A tennis player starts drills from a small remote on the wrist. This part is its body, between the wrist and the front plate.
- Circuit board: 28 x 40 x 1 mm, with 3 mm corners and 2.5 mm holes at (-10.5, 16.5) and (10.5, -16.5) from its centre. A coin cell below it needs 4 mm.
- Front plate: 33.8 x 45.8 mm with 7 mm corners, its underside 4.4 mm above the board. Two posts, 4.8 mm across with 1.7 mm holes, stand on the board at its holes.
- Band: woven, 22 mm wide and 1.5 thick, running lengthways and threaded in by hand.
- A thumb presses a key near one end of the board, which mustn't rock.
- Sweat, drops onto the court, and a screwdriver to change the cell.
- 4,000 a year.

It must be light and survive falls, so I mould it in PC-ABS with a 1.5 mm wall. The shell is 34 x 46 mm and 11.4 high, with rounded corners.

The board lies 6 mm above the underside, which leaves 4.5 mm for the cell. Four posts carry it, one near each corner, so it doesn't rock under the thumb. Two of them are also screw wells. Their 2.2 mm screws come from the wrist side, pass through board and case, and bite into the front plate's posts, so two screws clamp all three parts. The heads seat 4.9 mm deep and end 3.1 mm off the skin.

The band runs through an eye at each end, 22.6 x 2.4 mm, behind a bar 2.6 mm wide and 2.5 thick. The eyes lie at the waist, 4.5 mm up, where the mould parts. Below it the sides lean in by 7°, above it by 1°, so both halves draw without slides.

CAD program (OpenSCAD, mm):

```openscad
// Remote case.

$fn = 96;
eps = 0.01;

DRAFT = 1;
REMOTE = [34, 46];
REMOTE_R = 7;
REMOTE_WALL = 1.5;
REMOTE_WAIST = 4.5;
REMOTE_SEAT = 4.9;
REMOTE_SEAM = 11.4;
REMOTE_BOARD_Z = 6;
REMOTE_SCREWS = [[-10.5, 16.5], [10.5, -16.5]];
BAND_W = 22;
BAND_BAR = [26.4, 2, 29, REMOTE_WAIST];  // y0, z0, y1, z1

// A round post along z that is d across at z0.
module post(d, z0, z1, draft = 0) {
    rotate_extrude()
        polygon([
            [0, z0],
            [d / 2, z0],
            [d / 2 - abs(z1 - z0) * tan(draft), z1],
            [0, z1]
        ]);
}

// A rounded rectangle extruded from z0 to z1, narrowing by its draft.
module prism(size, r, z0, z1, draft = 0) {
    hull()
        for (x = [-1, 1], y = [-1, 1])
            translate([x * (size[0] / 2 - r), y * (size[1] / 2 - r), 0])
                post(2 * r, z0, z1, draft);
}

module remote_hollow(inset) {
    prism([for (s = REMOTE) s - 2 * (inset + 0.1)], REMOTE_R - inset,
          REMOTE_SEAM + eps, inset, 2);
}

module remote_body() {
    hull() {
        prism(REMOTE, REMOTE_R, REMOTE_WAIST, REMOTE_SEAM, DRAFT);
        prism(REMOTE, REMOTE_R, REMOTE_WAIST, 0, 7);
    }
}

// the two eyes for the band
module band_eyes() {
    y0 = BAND_BAR[0];
    z0 = BAND_BAR[1];
    y1 = BAND_BAR[2];
    z1 = BAND_BAR[3];
    translate([0, 0, z0])
        linear_extrude(z1 - z0)
            difference() {
                offset(r = 2)
                    square([BAND_W + 4.6 - 4, 2 * y1 - 4], center = true);
                for (y = [y0 - 1.2, 1.2 - y0])
                    translate([0, y])
                        square([BAND_W + 0.6, 2.4], center = true);
            }
}

difference() {
    union() {
        difference() {
            union() {
                remote_body();
                band_eyes();
            }
            remote_hollow(REMOTE_WALL);
        }
        for (p = REMOTE_SCREWS) {
            translate([-p[0], p[1], 0])
                post(2.6, REMOTE_WALL - eps, REMOTE_BOARD_Z, 2);
            translate([p[0], p[1], 0])
                post(7.2, REMOTE_WALL - eps, REMOTE_BOARD_Z, 2);
        }
    }
    for (p = REMOTE_SCREWS)
        translate([p[0], p[1], 0]) {
            post(4.8, -eps, REMOTE_SEAT, DRAFT);
            post(2.5, -2 * eps, REMOTE_BOARD_Z + eps);
        }
}
```
